- Links the connecting rod of a lifting drive to a fork of two levers.
- The levers are each 15.5 mm thick and stand 14.2 mm apart. Each has a PTFE-lined bush, 16 mm bore and 15 long.
- Between them sits the rod's spherical bearing: inner ring 16 mm bore, 14 wide.
- Load: 6.5 kN across the pin, at every lift of a 600 kg rack.
- The fork rocks 51° a stroke.
- It goes in from one side after the drive is in place, and must come out again for service.
- No regreasing. 1,500 a year.

The pin is a short beam, loaded in the middle and held at both ends. With 3.25 kN in each lever and a lever arm of 11.4 mm, the moment is 37 N m. A 15.96 mm pin then sees 92 MPa in bending, which is modest for 42CrMo4.

Wear sets the finish. PTFE-lined bushes want a hard, smooth partner, so the pin is induction hardened and ground. The 0.04 mm under the nominal 16 lets it slide in by hand.

It is turned from bar in one chucking. A head, 22 mm across and 4.5 thick, stops it on the side that it enters from. The fork measures 45.2 mm over both levers, and a groove for a retaining ring begins 45.5 mm from the head, which leaves 0.3 mm of play. The groove is 12 mm in diameter and lies outside the levers, where there is no bending. A 1 mm chamfer leads the tail through three bores.

The part in CadQuery (millimetres):

```python
"""Rod pin."""

import cadquery as cq

THICK = 15.5
PIN_D = 16
PLAY = 0.04
PIN_HEAD, CLIP_GROOVE, PIN_TAIL = (22, 4.5), (12, 1.35), 5  # DIN 6799 groove
BALL_W = 14
LONG_GRIP = BALL_W + 2 * THICK + 0.5


def turned(profile):
    """Revolves a closed profile of (diameter, z) points about z."""
    points = [(d / 2, z) for d, z in profile]
    return cq.Workplane("XZ").polyline(points).close().revolve(360, (0, 0, 0), (0, 1, 0))


def solid_of(profile):
    return [(0, profile[0][1]), *profile, (0, profile[-1][1])]


def pin_profile(grip):
    d, (head_d, head_t), (groove_d, groove_w) = PIN_D - PLAY, PIN_HEAD, CLIP_GROOVE
    notch = [(d, grip), (groove_d, grip), (groove_d, grip + groove_w), (d, grip + groove_w)]
    return [(head_d, -head_t), (head_d, 0), (d, 0), *notch, (d, grip + PIN_TAIL - 1), (d - 2, grip + PIN_TAIL)]


pin = turned(solid_of(pin_profile(LONG_GRIP)))

result = pin
```
